A servo motor's plugs and angle sensor are reached by taking off this part, which closes the rear housing over a 1 mm rubber gasket squeezed to 0.8 mm. The housing's face has a round well 58.9 mm across on the shaft axis, a window 39 mm wide from 22.2 to 39 mm above it, and four M3 threads on a 69 mm circle at 45°; the shaft ends 1 mm short of the cover's inner face, but loops of leads stand up to 5 mm behind that face, over an area 34 mm wide and from 11 to 39 mm above the axis. It must keep out splashes, be earthed although it lies on rubber, and be made 5,000 times a year.

Only the leads need depth, so the cover is a 2.5 mm plate with a bulge over them and stays flat elsewhere. The bulge is 37 mm wide and 6 mm deep inside, 1 mm more than the loops need. Die casting in A380 forms it with the screw holes, and no machining follows.

The outline is a 79 mm disc with an ear 50 mm wide, reaching 45 mm above the axis. This leaves a sealing land of 5.5 mm or more round the window, except beside the two upper screw holes, where only 3.2 mm lies between hole and window.

A rim 58.2 mm across dips into the well and centres the cover while the screws are started. It is left out where the window and leads pass. The paint is masked under the four screw heads, so the screws earth the cover. A flat on the lower edge takes the casting gate.

CAD program (FreeCAD, mm):

```python
"""Rear cover."""

import math
import FreeCAD as App
import Part
from FreeCAD import Vector

CAST_R = 0.8
M3_CLEAR = 3.4
WINDOW_W = 39
WINDOW_R = 3
COVER_D = 79
COVER_T = 2.5
COVER_CIRCLE = 69
COVER_RIM_H, COVER_RIM_T, COVER_RIM_D = 2.5, 2, 58.2
COVER_GATE_FLAT = 39.2
COVER_EAR_W, COVER_EAR_TOP, COVER_EAR_R = 50, 45, 5
BULGE_W, BULGE_FOOT, BULGE_TOP, BULGE_H, BULGE_WALL, BULGE_DRAFT = 37, 8, 39.5, 6, 2.2, 4  # room for the leads' loops


def polar(radius, degrees):
    return radius * math.cos(math.radians(degrees)), radius * math.sin(math.radians(degrees))


def on_circle(diameter, angles):
    return [polar(diameter / 2, angle) for angle in angles]


DIAGONALS = (45, 135, 225, 315)


def half_section(corners):
    """A face to revolve about Z, from corners (diameter, z)."""
    points = [Vector(diameter / 2, 0, z) for diameter, z in corners]
    return Part.Face(Part.makePolygon(points + points[:1]))


def arc_wire(arcs, z):
    """A closed wire through arcs (x, y, radius, start, end), with lines across the gaps."""
    runs = []
    for x, y, radius, start, end in arcs:
        runs.append([Vector(x, y, z) + Vector(*polar(radius, angle), 0) for angle in (start, (start + end) / 2, end)])
    edges = []
    for run, following in zip(runs, runs[1:] + runs[:1]):
        edges.append(Part.Arc(*run).toShape())
        if run[2].distanceToPoint(following[0]) > 1e-6:
            edges.append(Part.LineSegment(run[2], following[0]).toShape())
    return Part.Wire(edges)


def upright_panel(width, foot, top, radius, z=0.0):
    """A rounded rectangle over the axis, from y = foot to y = top."""
    x = width / 2 - radius
    return arc_wire([
        (x, foot + radius, radius, 270, 360),
        (x, top - radius, radius, 0, 90),
        (-x, top - radius, radius, 90, 180),
        (-x, foot + radius, radius, 180, 270),
    ], z)


def cover_outline(inset=0.0, z=0.0):
    """A disc, with an ear over the plugs' window."""
    # centre of the fillet between disc and ear
    x = COVER_EAR_W / 2 + COVER_EAR_R
    y = math.sqrt((COVER_D / 2 + COVER_EAR_R) ** 2 - x ** 2)
    angle = math.degrees(math.atan2(y, x))
    ear_x, ear_y = COVER_EAR_W / 2 - COVER_EAR_R, COVER_EAR_TOP - COVER_EAR_R
    return arc_wire([
        (0, 0, COVER_D / 2 - inset, 180 - angle, 360 + angle),
        (x, y, COVER_EAR_R + inset, 180 + angle, 180),
        (ear_x, ear_y, COVER_EAR_R - inset, 0, 90),
        (-ear_x, ear_y, COVER_EAR_R - inset, 90, 180),
        (-x, y, COVER_EAR_R + inset, 0, -angle),
    ], z)


def edges_at(shape, z):
    """The edges that lie flat at height z."""
    return [e for e in shape.Edges if abs(e.BoundBox.ZMin - z) < 0.01 and abs(e.BoundBox.ZMax - z) < 0.01]


def cover_bulge(wall=0.0):
    """The room under the bulge, or with a wall its outside."""
    width, foot, top, radius = BULGE_W + 2 * wall, BULGE_FOOT - wall, BULGE_TOP + wall, WINDOW_R + wall
    height = BULGE_H + wall
    inset = height * math.tan(math.radians(BULGE_DRAFT))
    bulge = Part.makeLoft([
        upright_panel(width, foot, top, radius),
        upright_panel(width - 2 * inset, foot + inset, top - inset, radius - inset, height),
    ], True, True)
    return bulge.makeFillet(CAST_R + wall, edges_at(bulge, height))


rim_bore = COVER_RIM_D - 2 * COVER_RIM_T
rim = half_section([(rim_bore - 0.4, 0), (rim_bore, -COVER_RIM_H), (COVER_RIM_D - 0.6, -COVER_RIM_H), (COVER_RIM_D, 0)])
rim = rim.revolve(Vector(0, 0, 0), Vector(0, 0, 1), 360)
slot_foot = (WINDOW_W + 2) / 2
slot_top = slot_foot - COVER_RIM_H / math.tan(math.radians(80))
slot = Part.Face(Part.makePolygon([
    Vector(-slot_foot, 0, -COVER_RIM_H),
    Vector(slot_foot, 0, -COVER_RIM_H),
    Vector(slot_top, 0, 0),
    Vector(-slot_top, 0, 0),
    Vector(-slot_foot, 0, -COVER_RIM_H),
]))
rim = rim.cut(slot.extrude(Vector(0, COVER_D, 0)))

cover_inset = COVER_T * math.tan(math.radians(BULGE_DRAFT))
cover = Part.makeLoft([cover_outline(), cover_outline(cover_inset, COVER_T)], True, True)
cover = cover.makeFillet(1.2, edges_at(cover, COVER_T))
bulge = cover_bulge(BULGE_WALL)
cover = cover.fuse(bulge).removeSplitter()
cover = cover.makeFillet(CAST_R, [e for e in edges_at(cover, COVER_T) if bulge.BoundBox.isInside(e.BoundBox)])
cover = cover.cut(cover_bulge())
cover = cover.fuse(rim).removeSplitter()
cover = cover.cut(Part.makeBox(COVER_D, COVER_D, COVER_D, Vector(-COVER_D / 2, -COVER_GATE_FLAT - COVER_D, -COVER_D / 2)))
for x, y in on_circle(COVER_CIRCLE, DIAGONALS):
    cover = cover.cut(Part.makeCone(M3_CLEAR / 2, M3_CLEAR / 2 + 0.2, COVER_T, Vector(x, y, 0)))

result = cover
Part.show(result)
```
